- Holds the air cylinder that raises and lowers a robot's arm.
- Datum: slide plate's face x = 0; arm's middle v = 0; the cylinder runs along z.
- Cylinder: axis at x = 55.5, v = 52; nose M24 x 2, 22 long, with a nut 8 high and 32 across flats; barrel 38 mm.
- Its ports must be free to face any way.
- Slide plate: two M6 x 20 screws from behind at v = 36 and 66, with 12 mm left for thread.
- An M8 x 1 switch at x = 80, v = 34, parallel to the cylinder, watches the arm's foot.
- The arm slides past, out to v = 22.5.
- Force: 402 N when the rod pushes, 345 N when it pulls, at every stroke.
- Each robot has two slides, mirror images of each other: 600 a year in all.

Two mirrored slides would normally mean two parts. This block is symmetrical about its mid-thickness, so it is simply turned over for the other hand. That is why the bore is chamfered on both faces.

It is milled from 6061, 14 mm thick. With the 8 mm nut this uses up the nose's 22 mm exactly. The bore is plain, 24.5 mm, so the barrel can be turned until its ports face the right way before the nut clamps it.

The block reaches 87 mm out and spans v = 26 to 77, which leaves 3.5 mm to the moving arm. One corner is rounded to 20 mm.

The cylinder's force bends the foot with 402 × 55.5 = 22 N m. Prying over half the thickness, each M6 gets 22,300/7/2 = 1.6 kN. Their threads are 12 mm deep, two diameters, as aluminium needs. The M8 x 1 thread for the switch goes straight through.

The part in CadQuery (millimetres):

```python
"""Lift mount."""

import cadquery as cq

PITCH = {3: 0.5, 4: 0.7, 5: 0.8, 6: 1, 8: 1.25, 10: 1.5, 12: 1.75}
NOSE = {25: (22, 1.5), 32: (24, 2)}  # a cylinder's nose thread and its pitch, by bore
NOSE_PLAY = 0.5
LEAD_IN = 0.5
LIFT_AT = (55.5, 52)  # x and v of the vertical cylinder
MOUNT_T = 14
UP_SWITCH = (80, 34)
MOUNT_SEATS = (36, 66)


def tapped(size, points, engaged):
    """Blind threads: the tap runs two pitches past the screw, and the drill two more."""
    seats = cq.Workplane("YZ").pushPoints(points)
    thread = seats.circle(size / 2).extrude(engaged + 2 * PITCH[size])
    drill = (
        cq.Workplane("YZ")
        .pushPoints(points)
        .circle(round(size - PITCH[size], 1) / 2)
        .extrude(engaged + 4 * PITCH[size])
    )
    return thread.union(drill)


part = (
    cq.Workplane("XY", origin=(0, 0, -MOUNT_T / 2))
    .polyline([(0, 26), (87, 26), (87, 77), (0, 77)])
    .close()
    .pushPoints([LIFT_AT])
    .circle((NOSE[32][0] + NOSE_PLAY) / 2)
    .extrude(MOUNT_T)
    .edges("%CIRCLE")
    .chamfer(LEAD_IN)
)
part = part.edges("|Z and >X and <Y").fillet(4)
part = part.edges("|Z and >X and >Y").fillet(20)
part = part.cut(
    cq.Workplane("XY", origin=(0, 0, -MOUNT_T / 2))
    .pushPoints([UP_SWITCH])
    .circle(8 / 2)
    .extrude(MOUNT_T)
)
part = part.cut(tapped(6, [(v, 0) for v in MOUNT_SEATS], 12))

result = part
```
